Between the lid of a boat's equipment case and the radio on top of it we need a soft bed. It should stop rattle and take up the lid's shallow grooves. The holes in the lid are sealed separately, from inside.

All positions are from the middle of the radio's hood, y aft. The hood's foot is 50 mm wide and 252 long, with 12 mm corners. The lid is flat only as far as y = 100; beyond that it rounds off, and air must get in under the hood there. Hood and radio stand 2 mm above the lid when screwed down.

Screws pass at x = 18 and -18, y = -105 and 93 (lid holes 4 mm), and at (8, -70) and (-8, 38) (lid holes 4.5 mm). The radio's cable leaves through a 20 mm recess at (0, -40). Right below, it passes the lid in a gland, whose nut on top of the lid is 17.3 mm over its corners. Sun, rain and salt; 20 a year.

A bed that fills grooves under light screws has to be soft, so I take foam sheet. It is 3 mm thick and squeezed to 2, which leaves 1 mm of give for the lid's unevenness.

It follows the hood's foot, 50 mm wide with 12 mm corners, from the front at y = -126 to y = 100. There the flat of the lid ends, and so does the foam: past it the hood stays open below, and air can enter.

Six holes match the screws at 4 and 4.5 mm. The 20 mm hole at (0, -40) is as wide as the radio's recess, so the cable and its nut on the lid are free. As each lid hole has its own seal inside, the foam need not be watertight round the screws.

Laser cutting makes outline and holes in one pass, without a die, which suits 20 a year.

CAD program (CadQuery, mm):

```python
"""Radio gasket."""

import cadquery as cq

RADIO_SIZE = (50, 252, 40)
RADIO_SCREWS = [(x, y) for x in (-18, 18) for y in (-105, 93)]
RADIO_SEAT_END = 100
GASKET_T = 3
CARD_SCREWS = [(8, -70), (-8, 38)]
CARD_LEAD = (0, -40)
CARD_ENTRY = (20, 6)

width, length, _ = RADIO_SIZE

result = (
    cq.Workplane("XY")
    .box(width, length / 2 + RADIO_SEAT_END, GASKET_T, centered=(True, False, False))
    .translate((0, -length / 2, 0))
    .edges("|Z")
    .fillet(12)
    .faces(">Z")
    .workplane(origin=(0, 0, GASKET_T))
    .pushPoints(RADIO_SCREWS)
    .hole(4)
    .pushPoints(CARD_SCREWS)
    .hole(4.5)
    .pushPoints([CARD_LEAD])
    .hole(CARD_ENTRY[0])
)
```
